- A video monitor stands behind an opening in a black steel console. This part closes the opening and keeps the picture readable under bright room light.
- Opening: 185 wide, 142 high, in sheet 2 mm thick.
- Datum: the sheet's rear face. The tube's face, 169 × 127, is 34 mm behind it; the monitor's nearest point is 23 mm behind it.
- Behind the sheet, other fittings begin 20 mm from the opening's left and right edges.
- No screw may show from the front.
- Load: a thumb with a cleaning cloth, 30 N.
- Indoor, 20 to 25 °C. 200 a year.

Smoked acrylic suits the job: the picture passes through it once, while room light that falls on the monitor passes in and out again, so the case fades and the picture stands out.

The window is a flat plate, 199 × 156 × 3 mm, laser cut from sheet with 3 mm corner radii. It lies behind the console and laps the opening by 7 mm all round, well inside the 20 mm that is free.

That rim is glued, so nothing shows in front. A thumb pushes the plate away from the glue: 30 N over about 4,770 mm² averages 0.006 MPa, which leaves plenty for the uneven load near the thumb. The rear face stays 20 mm clear of the monitor.

The part in OpenSCAD (millimetres):

```openscad
// Screen window.

$fn = 96;

screen_x = [-4, 181];
window_z = [1146, 1288];
screen_t = 3;
border = 14;
corner_r = 3;

function size(pair) = pair[1] - pair[0];

// A centred rectangle with rounded corners.
module pad(u, v, radius) {
    offset(r = radius)
        square([u - 2 * radius, v - 2 * radius], center = true);
}

// Sketched in x, z and extruded over y from 0 to screen_t.
translate([0, screen_t, 0])
    rotate([90, 0, 0])
        linear_extrude(height = screen_t)
            pad(size(screen_x) + border, size(window_z) + border, corner_r);
```
